On one station of a filtration manifold, this part carries a membrane and a single-use plastic cup. Heights are in mm from the top face of the socket it screws into.

Socket: M18 x 1.5 down to -9.5, then a plain 15 bore from -14 to -25.5. The thread must stay dry.

Membrane: 47 across, 0.15 thick, underside at 24.4. Forceps must catch its edge. A loose porous disc, 38 x 3, supports it.

Cup: its skirt, 50.4 inside and 51.9 outside, ends at 14.4. Three arcs of bead, 49.2 inside with crests at 17.8, must snap on and draw the cup's lip onto the membrane.

The cup pulls off with up to 40 N, and 40 N may press its rim 50 off the axis. Vacuum reaches 85 kPa. Hands screw the part out for autoclaving at 121 °C. 1,000 a year.

Three joints meet here: socket, membrane and cup. The head is turned from 316 for the autoclave and polished.

The spigot has two grooves of 11.7 mm for O-rings of 2 mm cord. In the 15 mm bore they have 1.65 mm, a 17.5% squeeze. They sit below the thread and keep it dry.

The membrane's seat is 47.4 mm across and 0.6 mm deep, with its corner end-milled, as a turned R0.2 would take up all the play. Two flats, 22 mm from the axis, free 1.5 mm of edge for forceps.

The cup's groove is 0.5 mm deep in the 50 mm table. Its upper edge lies 0.2 mm above the bead's crest, so the bead's ramp bears on it and pulls the cup down. The 56 mm rim stays 0.4 mm clear of the skirt and gives fingers a grip.

At the thread relief, 40 x 50 / 362 mm³ = 5.5 MPa.

The part in OpenSCAD (millimetres):

```openscad
// Cup head.

$fn = 96;

SOCKET_D = 25;
SOCKET_BORE = 15;
SPIGOT_L = 24.5;
WAY_D = 8;
// M18 x 1.5, on the dry side of the O-rings
HEAD_THREAD = 18;
HEAD_THREAD_L = 9.5;
HEAD_RELIEF = 2.5;
GROOVE_D = 11.7;
GROOVE_W = 2.6;
RINGS_Z = [-16, -20.5];
SEAT_D = 47.4;
SEAT_DEPTH = 0.6;
OPEN_D = 38;
// the seat lies on a raised table, round a porous disc
TABLE_D = 50;
SUPPORT_T = 3;
SUPPORT_BORE = OPEN_D + 0.3;
// two flats leave the membrane's edge free for forceps
NOTCH_R = 22;
NOTCH_DEPTH = 1.2;
CUP_HEAD_H = 25;
CUP_RIM_D = 56;
CUP_RIM_Z = 14;
SNAP_Z = 18;
SNAP_W = 2.5;
CUP_SEAT_Z = CUP_HEAD_H - SEAT_DEPTH;
eps = 0.01;

// The half section of a round piece, from [diameter, z] points.
module profile(points) {
    polygon([for (p = points) [p[0] / 2, p[1]]]);
}

// The half section of a ring or groove.
module band(inner, outer, z0, z1) {
    profile([[inner, z0], [outer, z0], [outer, z1], [inner, z1]]);
}

// What two flats at y = +-reach take away.
module flats(reach, z0, z1) {
    for (side = [0, 1])
        mirror([0, side, 0])
            translate([-30, reach, z0])
                cube([60, 10, z1 - z0]);
}

// A head on the common spigot. Its points run from the neck, out and over the top, to the passage.
module make_head(points) {
    d = SOCKET_BORE - 0.1;
    rotate_extrude()
        difference() {
            profile(concat([
                [WAY_D, -SPIGOT_L], [d - 1, -SPIGOT_L], [d, 1.2 - SPIGOT_L],
                [d, -HEAD_THREAD_L], [HEAD_THREAD - 2, -HEAD_THREAD_L],
                [HEAD_THREAD, 1 - HEAD_THREAD_L], [HEAD_THREAD, 0],
                [SOCKET_D - 4, 0], [SOCKET_D, 3]
            ], points));
            band(HEAD_THREAD - 2.2, HEAD_THREAD + eps, -HEAD_RELIEF, 0);
            for (z = RINGS_Z)
                band(GROOVE_D, d + eps, z - GROOVE_W / 2, z + GROOVE_W / 2);
        }
}

// Profile points of a steel table whose rim is at h: the seat for a 47 mm membrane,
// the porous disc's recess, and a cone down to the passage.
function table(h, way) =
    let (seat = h - SEAT_DEPTH, shelf = h - SEAT_DEPTH - SUPPORT_T)
    [
        [TABLE_D, h - 1.5], [TABLE_D - 1, h], [SEAT_D, h], [SEAT_D, seat],
        [SUPPORT_BORE, seat], [SUPPORT_BORE, shelf],
        [OPEN_D - 2.5, shelf], [way, shelf - 3.5]
    ];

module notches(seat) {
    flats(NOTCH_R, seat - NOTCH_DEPTH, seat + SEAT_DEPTH + eps);
}

difference() {
    make_head(concat([
        [SOCKET_D, 4], [CUP_RIM_D - 2, 8.5], [CUP_RIM_D, 9.5],
        [CUP_RIM_D, CUP_RIM_Z - 0.8], [CUP_RIM_D - 1.6, CUP_RIM_Z],
        [TABLE_D, CUP_RIM_Z]
    ], table(CUP_HEAD_H, WAY_D)));
    // takes the cup's bead
    rotate_extrude()
        band(TABLE_D - 1, TABLE_D + 1, SNAP_Z - SNAP_W, SNAP_Z);
    notches(CUP_SEAT_Z);
}
```
